- Joins two 20 mm aluminium tubes at a right angle in a drone's landing gear.
- Datum: the point where the axes cross. One tube runs through. The other comes in from the side and ends 10 mm from that point, against the first tube.
- Both have 1 mm walls, so neither should be drilled.
- Worst load: a hard landing puts 200 N into the joint, 19.5 degrees off the side tube's axis. The ground pushes on the through tube about 100 mm from the crossing, so the joint is bent too.
- It must hold both tubes against sliding and turning, yet come apart in a dealer's workshop.
- Mud, water, spray chemicals.
- Eight per drone, 16,000 a year.

Two thin tubes that mustn't be drilled want a clamp, and at 16,000 a year a moulded one in PA6-GF30 doesn't corrode in mud.

The two bores run into each other, so the side tube rests directly on the through tube. Most of a landing's 200 N passes from metal to metal. The nylon takes the 67 N that act across the side tube and a share of the 20 N m of bending, which needs a drop test.

One 1.5 mm slit splits the branch and opens into the through bore. Two M3 screws, 14.5 mm either side of the branch's axis and 18 mm from the crossing, draw it shut and so grip both tubes. They pass through ears 10 mm thick, into nuts.

The walls are about 3 mm. The clamp holds 30 mm of the through tube and 28 mm of the side tube. One slide forms each bore.

CAD program (CadQuery, mm):

```python
"""Tee clamp."""

from math import radians, tan
import cadquery as cq

DRAFT = 1.5
M3_CLEAR = 3.4
GEAR_D = 20
RING_R = 13
SLIT = 1.5
TEE_HALF, TEE_BRANCH, TEE_EAR, TEE_SCREWS = 15, 38, 5, [(-14.5, 18), (14.5, 18)]


def inset(points, by):
    """An anticlockwise outline with every side moved inward."""
    moved = []
    for before, here, after in zip(points[-1:] + points, points, points[1:] + points[:1]):
        a = (cq.Vector(here) - cq.Vector(before)).normalized()
        b = (cq.Vector(after) - cq.Vector(here)).normalized()
        step = cq.Vector(0, 0, 1).cross(a + b) * (by / (1 + a.dot(b)))
        moved.append((here[0] + step.x, here[1] + step.y))
    return moved


def drafted(points, *levels, radius, angle=DRAFT):
    """A prism that has its full size on the plane and leans in on both sides of it."""
    sections = []
    for level in levels:
        by = abs(level) * tan(radians(angle))
        corners = inset(points, by)
        section = cq.Sketch().polygon(corners + corners[:1]).vertices().fillet(radius - by)
        sections.append(section.moved(cq.Location((0, 0, level))))
    return cq.Workplane("XY").placeSketch(*sections).loft(ruled=True)


def block(x0, x1, y0, y1, z0, z1):
    return cq.Workplane("XY", origin=(x0, y0, z0)).box(x1 - x0, y1 - y0, z1 - z0, centered=False)


def tee_bores():
    """The bore that runs through, and the branch with its slit."""
    through = (
        cq.Workplane("YZ", origin=(-TEE_HALF, 0, 0))
        .circle(GEAR_D / 2)
        .extrude(60)
        .union(block(-TEE_HALF, 60 - TEE_HALF, 0, GEAR_D / 2 + 0.5, -2.5, 2.5))
    )
    branch = (
        cq.Workplane("XZ", origin=(0, 6, 0))
        .circle(GEAR_D / 2)
        .extrude(-(TEE_BRANCH - 6))
        .union(block(-21, 21, 6, TEE_BRANCH, -SLIT / 2, SLIT / 2))
    )
    return through, branch


r = GEAR_D / 2
run = (
    cq.Workplane("XZ")
    .polyline([(-TEE_HALF, 0), (-TEE_HALF, r), (0.5 - TEE_HALF, RING_R), (TEE_HALF - 0.5, RING_R), (TEE_HALF, r), (TEE_HALF, 0)])
    .close()
    .revolve(360, (0, 0, 0), (1, 0, 0))
)
branch = (
    cq.Workplane("XY")
    .polyline([(0, 0), (RING_R - 0.2, 0), (RING_R - 0.2, TEE_BRANCH - 0.5), (r, TEE_BRANCH), (0, TEE_BRANCH)])
    .close()
    .revolve(360, (0, 0, 0), (0, 1, 0))
)
ears = drafted(
    [(-13, 8), (13, 8), (19.5, 14), (19.5, 22), (11, 32), (-11, 32), (-19.5, 22), (-19.5, 14)],
    -TEE_EAR, 0, TEE_EAR, radius=3,
)

tee = run.union(branch).union(ears)
for bore in tee_bores():
    tee = tee.cut(bore)
for x, y in TEE_SCREWS:
    for s in (-1, 1):
        tee = tee.cut(cq.Workplane(obj=cq.Solid.makeCone(6.6 / 2, 7.2 / 2, 8, cq.Vector(x, y, s * TEE_EAR), cq.Vector(0, 0, s))))
tee = tee.cut(cq.Workplane("XY").pushPoints(TEE_SCREWS).circle(M3_CLEAR / 2).extrude(RING_R, both=True))

result = tee
```
